Core for the driven wheel of a tugger, 400 a year. A polyurethane tyre is moulded onto it: 8 mm thick, 40 mm wide and 150 mm across outside. Axial positions are from the tyre's middle, outward positive.

- Hub: flange face at -6 mm, 76 mm across; spigot 39.96 mm in diameter, reaching to +10 mm.
- Six M6 x 20 screws go in from outside on a 60 mm circle; the hub's threads are 10 mm deep.
- A dust cap 46 mm across sits on the spigot from +4 mm outward.
- A fixed guard stands at -24 mm.
- Worst load: 620 N on the tread with 24 Nm of torque, on dry, dusty concrete. Fitters must be able to take the wheel off its hub.

The tyre wears and takes its core with it, so the core should be plain. I turn it from continuous-cast iron bar. It cuts easily, and at 400 a year I avoid a casting pattern. The rim is primed, so the polyurethane bonds to it.

The rim is 134 mm across, 150 less two tyre thicknesses, and 40 mm wide to back the whole tread. Its wall is 8 mm. Turning the sides out to 118 mm saves weight and lets the hub's 76 mm flange sit inside.

One web, 10 mm thick from -6 to +4, joins rim and hub. Its middle is only 1 mm off the tyre's, so the 620 N hardly bends it, and it leaves the M6 x 20 screws the hub's full 10 mm of thread. The 40 mm bore centres the wheel, and its 0.04 mm of play on the spigot lets fitters slide it off. The screws only clamp: 24 Nm on their circle is 133 N each.

The part in FreeCAD (millimetres):

```python
"""Drive wheel. The iron core; z = 0 is the wheel's middle."""

import math
import FreeCAD as App
import Part
from FreeCAD import Vector

WHEEL_D, WHEEL_W, TYRE_T, TRACK = 150, 40, 8, 280
HUB_FLANGE_X = 134
HUB_SPIGOT = 40
HUB_PCD = 60
WEB_T = 10
CLEAR_HOLE = {3: 3.4, 4: 4.5, 5: 5.5, 6: 6.6, 8: 9}  # ISO 273


def polar(r, angle):
    return r * math.cos(math.radians(angle)), r * math.sin(math.radians(angle))


def circle_of(pcd, count, start=0):
    return [polar(pcd / 2, start + 360 * k / count) for k in range(count)]


def turned(*corners):
    """The half section of a round piece through corners (diameter, z), or (diameter, z, chamfer)."""
    points, out = [Vector(c[0] / 2, 0, c[1]) for c in corners], []
    for k, (p, corner) in enumerate(zip(points, corners)):
        near = (points[k - 1], points[(k + 1) % len(points)])
        out += [p + (q - p).normalize() * corner[2] for q in near] if len(corner) == 3 else [p]
    return Part.Face(Part.makePolygon(out + out[:1]))


rim, well, half = WHEEL_D - 2 * TYRE_T, WHEEL_D - 2 * TYRE_T - 16, WHEEL_W / 2
web = HUB_FLANGE_X - TRACK / 2
section = turned((HUB_SPIGOT, web, 1), (well, web), (well, -half, 1), (rim, -half), (rim, half), (well, half, 1), (well, web + WEB_T), (HUB_SPIGOT, web + WEB_T, 0.5))
part = section.revolve(Vector(0, 0, 0), Vector(0, 0, 1), 360)
for x, y in circle_of(HUB_PCD, 6):
    part = part.cut(Part.makeCylinder(CLEAR_HOLE[6] / 2, WEB_T, Vector(x, y, web)))

result = part
Part.show(result)
```
